This part joins the two end shields of an 80 mm servo motor and holds its stator, a steel stack 75.09 ±0.045 mm across and 60 mm long that starts 19 mm behind the front joint face and has twelve edge notches of 1 mm radius, centred 37.8 mm from the axis: six at 10° and every 60° hold its welds, and six at 30° and every 60° are free. The shields enter with O-ringed registers, 74 mm at the front and 76 mm at the rear, each 5 mm long and 96 mm apart face to face; at each end four M4 screws reach 13 mm in at (-22, 35.5) and its quarter turns, while M6 screws with 10 mm heads pass the corners on a 90 mm circle. It must stay within an 80 mm square, carry 7.1 N m, shed about 85 W into air at 40 °C while running near 105 °C, and offer a flat for a 42 x 30 mm label; 30,000 are needed a year, and other stack lengths will follow.

Heat and changing lengths both point to a finned extrusion in 6063-T6: one die serves every length. Grooves 3 mm wide at 4.6 mm pitch leave 2 mm of wall over the stator. The top keeps a wider land for the label, and the corners are cut back 13.5 mm for the M6 heads.

In still air the housing alone misses its heat load: its 0.04 m² of black surface shed about 0.04 x 13 x 65 = 34 W, 51 W short of the 85 W. The rest must leave through the shields, so the motor's flange must be bolted to an aluminium plate of at least 250 x 250 x 6 mm, painted black and with both faces in the air. Its 0.12 m² shed the 51 W at 51 / (0.12 x 12) = 35 K over the air, which leaves 30 K for the way there from the housing; bare, they would shed only about 0.12 x 6 x 65 = 47 W even at 105 °C. The plate belongs to the machine that the motor drives, so the 750 W rating is given only for a motor bolted to such a plate, paint included.

The bore steps from 74 to 75 to 76 mm, so the stack enters from the rear and stops on a 0.5 mm shoulder. The stator's seat is bored to 75 ±0.015 mm, so the stack is up to 0.15 mm oversize; warming the housing to 150 °C opens it by 75 x 23e-6 x 130 = 0.22 mm. At 105 °C the fit loses 0.07 mm, more than its least grip of 0.03. Six lugs, 3 mm wide, are therefore staked over the stack and into its notches.

The screw ports run through the profile. Each mouth is drilled 4.5 mm for its first 5 mm, so that the short screws have more length to stretch.

CAD program (FreeCAD, mm):

```python
"""Housing. Once the stator is in, six lugs are staked from the bore's step, over the stack and into its notches.
The 750 W rating is for a motor bolted to a black-painted aluminium plate, at least 250 x 250 x 6, with both faces in the air."""

import FreeCAD as App
import Part
from FreeCAD import Vector
from math import radians, sqrt, tan

FRAME = 80
HALF = FRAME / 2
FLANGE_T = 8
HOUSING_L = 96
NOTCH, NOTCH_BEVEL = 26.5, 3  # the corners are cut away for the heads of M6 mounting screws
TIE_SCREW = (-22, 35.5)  # M4, once on each side
LEAD_IN = 0.5
CLEAR = {2.5: 2.9, 3: 3.4, 4: 4.5}
PITCH = {2.5: 0.45, 3: 0.5, 4: 0.7, 5: 0.8}
FRONT_REGISTER_D = 74
REAR_REGISTER_D = 76
FIN_PITCH, FIN_GAP, FIRST_GAP = 4.6, 3, 8
FIN_ROOT_R, FIN_TIP_R = 39.5, 0.5
FLUTE_W, FLUTE_DEPTH, NOTCH_FLUTES = 2, 0.9, (32.5, 36.5)
PORT_THREAD_L = 16
PORT_RELIEF_L = 5  # each port's mouth is drilled clear of the thread, so that its screw stretches over two diameters
STAKE_W, STAKE_T, STAKE_IN, STAKE_KEY, STAKE_STROKE = 3, 0.5, 0.8, 1, 2
STATOR_D = 75
STACK_AT = 27
STACK_L = 60
STACK_END = STACK_AT + STACK_L
SLOTS = 18
WELDS, NOTCH_R, NOTCH_OUT = 6, 1, 0.3  # six notches take the welds, six more the housing's stakes

X, Y, Z = Vector(1, 0, 0), Vector(0, 1, 0), Vector(0, 0, 1)


def quarters(point):
    """A point and its three copies, a quarter turn apart."""
    x, y = point
    return [(x, y), (-y, x), (-x, -y), (y, -x)]


def slope(angle):
    return tan(radians(angle))


def revolved(points):
    """A half section (radius, z), revolved about z."""
    corners = [Vector(r, 0, z) for r, z in points]
    return Part.Face(Part.makePolygon(corners + corners[:1])).revolve(Vector(), Z, 360)


SLOT_ANGLE = 360 / SLOTS
WELD_ANGLES = [SLOT_ANGLE / 2 + k * 360 / WELDS for k in range(WELDS)]
STAKE_ANGLES = [angle + SLOT_ANGLE for angle in WELD_ANGLES]


def groove(x, y, r):
    """Three arcs, left to right: a rounded tip, the groove's bottom about (x, y), and the other tip."""
    rise = max(y - (HALF - FIN_TIP_R), 0)  # the bottom's arc reaches the tip if its centre is this high
    run = sqrt((r + FIN_TIP_R) ** 2 - rise ** 2)
    centre = Vector(x - run, HALF - FIN_TIP_R, 0)
    inward = Vector(run, rise, 0).normalize()
    left = [centre + way * FIN_TIP_R for way in (Y, (Y + inward).normalize(), inward)]
    right = [Vector(2 * x - p.x, p.y, 0) for p in reversed(left)]
    start = Vector(left[-1].x, min(y, left[-1].y), 0)
    bottom = [start, Vector(x, y - r, 0), Vector(2 * x - start.x, start.y, 0)]
    return [left, bottom, right]


def side(label_side):
    """The side that looks along +y, left to right, as corners and arcs to join with lines:
    deep grooves between fins, flutes over the screw port."""
    wall = [[Vector(-NOTCH, NOTCH + NOTCH_BEVEL, 0)]]
    h = sqrt((FLUTE_W / 2) ** 2 - (FLUTE_W / 2 - FLUTE_DEPTH) ** 2)
    for y in NOTCH_FLUTES:
        wall.append([Vector(-NOTCH, y - h, 0), Vector(-NOTCH + FLUTE_DEPTH, y, 0), Vector(-NOTCH, y + h, 0)])
    centre = Vector(-NOTCH + FIN_TIP_R, HALF - FIN_TIP_R, 0)
    wall.append([centre + way * FIN_TIP_R for way in (-X, (Y - X).normalize(), Y)])

    pieces = list(wall)
    for k in (3, 2):
        pieces += groove(-FIRST_GAP - k * FIN_PITCH, HALF - FLUTE_DEPTH + FLUTE_W / 2, FLUTE_W / 2)
    for k in range(2 if label_side else 0, 4):
        x = FIRST_GAP + k * FIN_PITCH
        pieces += groove(x, sqrt((FIN_ROOT_R + FIN_GAP / 2) ** 2 - x ** 2), FIN_GAP / 2)
    pieces += [[Vector(-p.x, p.y, 0) for p in reversed(piece)] for piece in reversed(wall)]
    return pieces


def housing_section():
    """The extruded section's outline: four sides in a pinwheel, with the label's land on top."""
    pieces = []
    for turn in range(4):
        rotation = App.Rotation(Z, -90 * turn)
        pieces += [[rotation.multVec(p) for p in piece] for piece in side(turn == 0)]
    edges = []
    for piece, following in zip(pieces, pieces[1:] + pieces[:1]):
        if len(piece) == 3:
            edges.append(Part.Arc(*piece).toShape())
        if piece[-1].distanceToPoint(following[0]) > 1e-6:
            edges.append(Part.LineSegment(piece[-1], following[0]).toShape())
    return Part.Face(Part.Wire(edges))


HOUSING_BORE = [  # front register, the stator's shoulder and seat, rear register
    (FRONT_REGISTER_D / 2 + LEAD_IN, 0), (FRONT_REGISTER_D / 2, 2 * LEAD_IN),
    (FRONT_REGISTER_D / 2, STACK_AT - FLANGE_T), (STATOR_D / 2, STACK_AT - FLANGE_T),
    (STATOR_D / 2, STACK_END - FLANGE_T + STAKE_STROKE - LEAD_IN), (REAR_REGISTER_D / 2, STACK_END - FLANGE_T + STAKE_STROKE + LEAD_IN),
    (REAR_REGISTER_D / 2, HOUSING_L - 2 * LEAD_IN), (REAR_REGISTER_D / 2 + LEAD_IN, HOUSING_L)]


def screw_port():
    """One end of a screw port: a clearance hole, whose drill point leads into the M4 thread behind it."""
    clear, r = CLEAR[4] / 2, 4 / 2
    return revolved([(0, 0), (clear, 0), (clear, PORT_RELIEF_L), (r, PORT_RELIEF_L + (clear - r) / slope(59)),
                     (r, PORT_THREAD_L), (0, PORT_THREAD_L)])


def bored_housing():
    """Finned extrusion, bored for the stator, counterbored and tapped at both ends."""
    housing = housing_section().extrude(Vector(0, 0, HOUSING_L))
    housing = housing.cut([Part.makeCylinder((4 - PITCH[4]) / 2, HOUSING_L, Vector(x, y, 0))
                           for x, y in quarters(TIE_SCREW)])
    housing = housing.cut(revolved([(0, 0), *HOUSING_BORE, (0, HOUSING_L)]))
    ports = []
    for z, turn in ((0, 0), (HOUSING_L, 180)):
        port = screw_port().rotated(Vector(), X, turn)
        ports += [port.translated(Vector(x, y, z)) for x, y in quarters(TIE_SCREW)]
    return housing.cut(ports)


def at_stakes(shape):
    """Copies of a shape that is drawn on the x axis, one at each stake."""
    return [shape.rotated(Vector(), Z, angle) for angle in STAKE_ANGLES]


r, face = STATOR_D / 2, STACK_END - FLANGE_T
lug = Part.makeBox(2 * STAKE_IN, STAKE_W, STAKE_T, Vector(r - STAKE_IN, -STAKE_W / 2, face))
dent = Part.makeBox(REAR_REGISTER_D / 2 - r + STAKE_IN - 0.05, STAKE_W, STAKE_STROKE,
                    Vector(r - STAKE_IN, -STAKE_W / 2, face + STAKE_T))  # the punches' dents
key = Part.makeCylinder(NOTCH_R, STAKE_KEY, Vector(r + NOTCH_OUT, 0, face - STAKE_KEY))

housing = bored_housing()
housing = housing.fuse(at_stakes(lug)).removeSplitter()
housing = housing.cut(at_stakes(dent)).removeSplitter()
housing = housing.fuse(at_stakes(key)).removeSplitter()

result = housing
Part.show(result)
```
